The stator core of an eight-pole servo motor is a 55 mm stack of this sheet, 2.2 million a year if the sheet is 0.5 mm thick. All sizes are from the shaft's axis. Outside, the stack is shrunk into a 120 mm aluminium bore, and bonded there by a band of epoxy that cures in the hot housing; inside turns a rotor 62.6 mm across, which wants 0.7 mm of air. Twelve coils, one to a tooth, have 164 turns of 0.63 mm wire each, 0.68 over the enamel, laid by a needle through the slot's mouth over a 0.25 mm liner.

Moulded end insulators are located by 3 mm pegs at 55 mm radius on the teeth's centre lines. An M4 set screw, its tip 58.4 mm from the axis and over one tooth, clocks the stack. The field alternates at up to 200 Hz, and the peak torque is 14.4 N m.

At millions a year the sheet is stamped in a progressive die, from 0.5 mm M400-50A with a bonding varnish, so the stack needs no welds or rivets. The outside is 120.09 for 0.09 mm of shrink, and the bore 64. On this diameter aluminium outgrows steel by about 0.0014 mm a kelvin, so that shrink is gone when both are some 65 K above room temperature; from there on the epoxy holds the stack, and must not be left out.

Teeth are 10 mm wide. Each gathers flux from 16.8 mm of bore, so its iron works at about 1.7 times the gap's density. The ring behind carries some 0.58 of a tooth's flux on each side, which asks for 5.8 mm; it has at least 6.2 behind the slots. A slot offers about 235 mm², and 328 wires of 0.312 mm² fill 44% of it with copper.

The mouth is 3 mm, enough for a needle with 0.68 mm wire, and the shoes are at least 2.4 mm thick. All twelve teeth get the peg hole, so they stay magnetically alike. One notch, 4.2 wide, takes the set screw.

The model, in build123d:

```python
"""Stator lamination."""

import math
from build123d import *

SHEET = 0.5
STATOR_SEAT = 120
SLOTS = 12
STATOR_D, STATOR_BORE = 120.09, 64  # shrunk in at 150 C, and bonded at that heat
TOOTH_W, SHOE_BACK, TOOTH_ROOT, SLOT_MOUTH, SLOT_R = 10, 34, 52, 3, 0.5
PEG_AT = 55
PEG_D = 3
NOTCH_W, NOTCH_DEPTH = 4.2, 1.6


def polar(r, angle):
    return r * math.cos(math.radians(angle)), r * math.sin(math.radians(angle))


def turned(points, angle):
    """Points (x, y[, radius]) turned about the origin."""
    c, s = polar(1, angle)
    return [(p[0] * c - p[1] * s, p[0] * s + p[1] * c, *p[2:]) for p in points]


def outline(points, plane=Plane.XY):
    """A face from corners (x, y) or (x, y, radius)."""
    with BuildSketch(plane) as sketch:
        with BuildLine():
            FilletPolyline(*[p[:2] for p in points], radius=[p[2] if len(p) > 2 else 0 for p in points], close=True)
        make_face()
    face = sketch.sketch.face()
    return face if face.normal_at().dot(plane.z_dir) > 0 else -face


HALF_SLOT = 180 / SLOTS


def slot_wall(inset, lip):
    """A slot's wall from one shoe round to the other, the slot lying along X; inset moves it into the slot."""
    r, flank, shoe, root = SLOT_R - inset, TOOTH_W / 2 + inset, SHOE_BACK + inset, TOOTH_ROOT - inset
    side = turned([(shoe, TOOTH_W / 2 + lip), (shoe, flank, r), (root, flank, r)], -HALF_SLOT)
    return [*side, (root / polar(1, HALF_SLOT)[0], 0, r), *[(p[0], -p[1], *p[2:]) for p in side[::-1]]]


def slot_corners():
    c, s = polar(1, HALF_SLOT)
    inside = STATOR_BORE / 2 - 1.5
    return [(inside, -SLOT_MOUTH / 2), *slot_wall(0, (SHOE_BACK * s - SLOT_MOUTH / 2) / c - TOOTH_W / 2), (inside, SLOT_MOUTH / 2)]


def notch_corners():
    floor, out = STATOR_SEAT / 2 - NOTCH_DEPTH, STATOR_SEAT / 2 + 0.6
    return [(-NOTCH_W / 2, floor, 0.3), (NOTCH_W / 2, floor, 0.3), (NOTCH_W / 2, out), (-NOTCH_W / 2, out)]


with BuildPart() as sheet:
    with BuildSketch():
        Circle(STATOR_D / 2)
        Circle(STATOR_BORE / 2, mode=Mode.SUBTRACT)
        with PolarLocations(0, SLOTS, HALF_SLOT):
            add(outline(slot_corners()), mode=Mode.SUBTRACT)
        with PolarLocations(PEG_AT, SLOTS):
            Circle(PEG_D / 2, mode=Mode.SUBTRACT)
        add(outline(notch_corners()), mode=Mode.SUBTRACT)
    extrude(amount=SHEET)

result = sheet.part
```
